In a vacuum filter, this ring carries the membrane and joins the glass above to the glass below. Heights are from its lower face.

- Below: a ground glass flange, 38 mm across with a 19.4 mm bore, which must centre the ring. An O-ring, 25 × 3 mm and 40 Shore A, seals here at 15 to 25% squeeze.
- Above: a flat glass foot, 38 mm across with a 20 mm bore, to be centred. It pinches a 25 mm membrane, 0.1 to 0.2 mm thick, at a height of 5.5 mm.
- Inside: a porous glass disc, 20 × 3 mm with 0.7 mm chamfers, level with the membrane's seat. Nothing may leak round it. It must be replaceable, yet stay in at 180 °C either way up.
- Forceps must reach the membrane's edge.
- Loads: 47 N of clamping; 28 N of suction on the porous disc.
- Outside diameter: 43 mm at most.
- Contact with water and ethanol; 2,000 a year.

PTFE bears the heat and both liquids, and yields enough to grip glass. At this volume the ring is turned from rod, grooves included, and only its two notches are milled.

The 19.8 mm pocket squeezes the porous disc's edge by 0.2 mm, which closes the bypass. Heat opens that grip, so a 19.3 mm lip hooks over the chamfer; at 180 °C it grows to about 19.7 mm and still holds. The disc rests on a ledge and is pushed out through the 15.5 mm drain.

The membrane's seat is flush, since a recess would keep the flat foot off thin membranes. A channel marks its edge at 25.4 mm. Two 10 mm notches reach 1 mm under the membrane for the forceps.

The O-ring groove is 2.4 mm deep and 3.6 mm wide: 19% squeeze, 80% full. Its 25.5 mm inner wall stretches the O-ring so that it stays on.

A rim of 38.8 mm bore centres the foot above, and an 18.5 mm collar enters the glass below.

CAD program (FreeCAD, mm):

```python
"""Support ring."""

import FreeCAD as App
import Part
from FreeCAD import Vector

FLANGE_D = 38
RING_D, RING_H, RING_EDGE = 42, 8, 0.3
RIM_H, RIM_LEAD, RIM_BORE = 2.5, 0.5, FLANGE_D + 0.8  # centres the funnel
COLLAR_D, COLLAR_H, DRAIN_D = 18.5, 3, 15.5
GROOVE_ID, GROOVE_W, GROOVE_DEPTH = 25.5, 3.6, 2.4  # stretches the O-ring 2%, and is 80% full when PTFE meets glass
DISC_D = 25
SEAT_D = DISC_D + 0.4  # seat for a 25 mm filter disc, flush with the floor so that the foot pinches any thickness
RELIEF_W, RELIEF_DEPTH = 3, 0.5  # a channel that marks the seat's edge and drains through the forceps notches
FORCEPS_W = 10  # two notches through the rim, level with that channel
FORCEPS_UNDER, FORCEPS_R = 1, 3  # the notches end this far under the disc's edge, with round corners
FRIT_D, FRIT_T, FRIT_GRIP, FRIT_EDGE = 20, 3, 0.2, 0.7  # a chamfered disc, gripped level with the seat and pushed out through the drain
CATCH_D, CATCH_LEAD, CATCH_LAND = 19.3, 0.2, 0.2  # a lip over the frit's chamfer keeps it in when sterilising heat opens the grip
LEDGE_D, SUMP_DEPTH = 17.5, 0.4  # the frit drains over a cone inside its ledge
SEAT_Z = RING_H - RIM_H
RELIEF_Z = SEAT_Z - RELIEF_DEPTH
LEDGE_Z = SEAT_Z - FRIT_T
POCKET_D = FRIT_D - FRIT_GRIP
FORCEPS_END = DISC_D / 2 - FORCEPS_UNDER
RING_OUTER = [(COLLAR_D / 2 - RING_EDGE, -COLLAR_H), (COLLAR_D / 2, -COLLAR_H + RING_EDGE), (COLLAR_D / 2, 0),
              (GROOVE_ID / 2, 0), (GROOVE_ID / 2, GROOVE_DEPTH),
              (GROOVE_ID / 2 + GROOVE_W, GROOVE_DEPTH), (GROOVE_ID / 2 + GROOVE_W, 0),
              (RING_D / 2 - RING_EDGE, 0), (RING_D / 2, RING_EDGE),
              (RING_D / 2, RING_H - RING_EDGE), (RING_D / 2 - RING_EDGE, RING_H)]
RING_INNER = [(RIM_BORE / 2 + RIM_LEAD, RING_H), (RIM_BORE / 2, RING_H - RIM_LEAD), (RIM_BORE / 2, SEAT_Z),
              (SEAT_D / 2 + RELIEF_W, SEAT_Z), (SEAT_D / 2 + RELIEF_W, RELIEF_Z),
              (SEAT_D / 2, RELIEF_Z), (SEAT_D / 2, SEAT_Z),
              (CATCH_D / 2 + CATCH_LEAD, SEAT_Z), (CATCH_D / 2, SEAT_Z - CATCH_LEAD), (CATCH_D / 2, SEAT_Z - CATCH_LEAD - CATCH_LAND),
              (POCKET_D / 2, SEAT_Z - FRIT_EDGE), (POCKET_D / 2, LEDGE_Z),
              (LEDGE_D / 2, LEDGE_Z), (DRAIN_D / 2, LEDGE_Z - SUMP_DEPTH),
              (DRAIN_D / 2, -COLLAR_H + RING_EDGE), (DRAIN_D / 2 + RING_EDGE, -COLLAR_H)]

points = [Vector(x, 0, z) for x, z in RING_OUTER + RING_INNER]
section = Part.Face(Part.makePolygon(points + points[:1]))
ring = section.revolve(Vector(0, 0, 0), Vector(0, 0, 1), 360)

# forceps notches
notch = Part.makeBox(FORCEPS_W, RING_D / 2, RING_H - RELIEF_Z, Vector(-FORCEPS_W / 2, FORCEPS_END, RELIEF_Z))
notch = notch.makeFillet(FORCEPS_R, [e for e in notch.Edges if e.BoundBox.ZLength > 1])
ring = ring.cut([notch, notch.rotated(Vector(0, 0, 0), Vector(0, 0, 1), 180)])

result = ring.removeSplitter()
Part.show(result)
```
